Three 10 kV cables, 24 mm thick and 185 mm apart, enter a substation's low-voltage room through a steel partition and must climb to the roof. Their opening is 430 mm wide and 56 mm high, with its middle 81 mm above the floor. Design the piece that guides them up the partition and screens them from people to at least 1.5 m above the floor. The cables may not be bent tighter than a 300 mm radius. They need tying where they have turned upright, about 440 mm up, and again near 1670 mm, before they run on to the roof. The aisle in front is 1155 mm deep, less 90 mm where a box stands out from the board opposite, and must keep 700 mm. Fuses limit fault forces to a level that ordinary ties hold. Indoors; 40 a year.

The bend sets the depth. A cable that comes level out of the wall and turns upright on a 300 mm radius needs at least that much room, so the front stands 330 mm out. That still leaves over 700 mm of aisle, even where a box stands out from the board opposite.

I fold one 2 mm S235 sheet into a hat section with four bends: two 30 mm feet for welding to the partition, two sides and a front. The sides stand 490 mm apart, 29 mm clear of the opening on each side. The piece starts on the floor and is 1716 mm high, so it covers the cables past their upper ties and is open above for them to leave.

The cables lie against the inside of the front. Pairs of 5 x 14 slots, 20 mm apart, take a tie round each cable at 436 and 1666 mm, which makes twelve slots. Laser and press brake suit 40 a year without tooling.

The part in CadQuery (millimetres):

```python
"""Cable duct. Heights count from the underside of the base frame, 84 below the floor's top."""

import cadquery as cq

SHEET = 2
BASE_H = 80
FLOOR_T = 4
FLOOR_Z = BASE_H + FLOOR_T
TRANSIT = (430, 56)
DUCT_D = 330
RISER_TIES = (520, 1750)
TIE_SLOT = (5, 14)
TIE_PITCH = 20
FOOT_W = 30
POLE_PITCH = 185

BEND_IN = SHEET
BEND_OUT = BEND_IN + SHEET

leg = TRANSIT[0] / 2 + 30
inner, outer = leg - SHEET / 2, leg + SHEET / 2
back, front = DUCT_D - SHEET / 2, DUCT_D + SHEET / 2

# Half of the folded section, mirrored about the middle of the duct
duct = (
    cq.Workplane("XY", origin=(0, 0, FLOOR_Z))
    .moveTo(0, front)
    .lineTo(outer - BEND_OUT, front)
    .tangentArcPoint((BEND_OUT, -BEND_OUT))
    .lineTo(outer, SHEET + BEND_IN)
    .tangentArcPoint((BEND_IN, -BEND_IN))
    .lineTo(leg + FOOT_W, SHEET)
    .lineTo(leg + FOOT_W, 0)
    .lineTo(inner + BEND_OUT, 0)
    .tangentArcPoint((-BEND_OUT, BEND_OUT))
    .lineTo(inner, back - BEND_IN)
    .tangentArcPoint((-BEND_IN, BEND_IN))
    .lineTo(0, back)
    .mirrorY()
    .extrude(RISER_TIES[1] + 50 - FLOOR_Z)
)

tie_slots = (
    cq.Workplane("XZ", origin=(0, DUCT_D + SHEET, 0))
    .pushPoints([
        (pole + side * TIE_PITCH / 2, z)
        for pole in (-POLE_PITCH, 0, POLE_PITCH)
        for side in (-1, 1)
        for z in RISER_TIES
    ])
    .slot2D(TIE_SLOT[1], TIE_SLOT[0], 90)
    .extrude(2 * SHEET)
)

result = duct.cut(tie_slots)
```
